- Shows a technician when a robot's forearm stands at its roll zero.
- Sits on a turning collar, 172 diameter and 19 long, next to a fixed barrel of 168 with a 1 mm gap between them.
- Collar: a flat 84 from the axis, about 37 wide, with two M3 threads 20 apart, 9.5 from the collar's edge at the gap.
- Barrel: a notch 3.2 wide at its end, in line with the middle of the two threads at zero.
- It must not cross the gap, since the collar turns ±153°.
- Spatter and dust; it has to stay readable.
- No load; 200 a year.

A mark that must be read for years next to a welding arc should not depend on paint. Bare stainless sheet stays bright and wipes clean.

The tag is 1.52 thick, 30 wide and 16 long, and is laser cut. It fits on the collar's flat without overhang. One long side runs out to a blunt point midway between the screws, which faces the barrel's notch at zero. The point stops 0.5 short of the collar's edge, so it never crosses the gap and cannot catch as the forearm turns.

Two holes of 3.4 take M3 button screws. Their play allows about 0.2 mm of shift, or 0.14° at this radius, which is fine for a mark read by eye. Tumbling rounds the cut edges.

The model, in OpenSCAD:

```openscad
// Zero tag, drawn flat with its underside on z = 0.
//
// x runs along the forearm's axis, away from the barrel; the collar's edge at the gap lies at x = 373. y = 0 is midway between the screws.

$fn = 96;

eps = 0.01;

CLEARANCE = 3.4;  // M3 screws
TAG_X = 382.5;
TAG_HOLES = [[TAG_X, -10], [TAG_X, 10]];

thick = 1.52;
// circles (x, y, r), joined by tangents
outline = [
    [TAG_X - 4, -12, 3],
    [TAG_X + 4, -12, 3],
    [TAG_X + 4, 12, 3],
    [TAG_X - 4, 12, 3],
    [TAG_X - 8, 0, 1]
];

module prism(circles, start, end) {
    translate([0, 0, start])
        linear_extrude(end - start)
            hull()
                for (c = circles)
                    translate([c[0], c[1]])
                        circle(r = c[2]);
}

difference() {
    prism(outline, 0, thick);
    for (spot = TAG_HOLES)
        translate([spot[0], spot[1], -eps])
            cylinder(d = CLEARANCE, h = thick + 2 * eps);
}
```
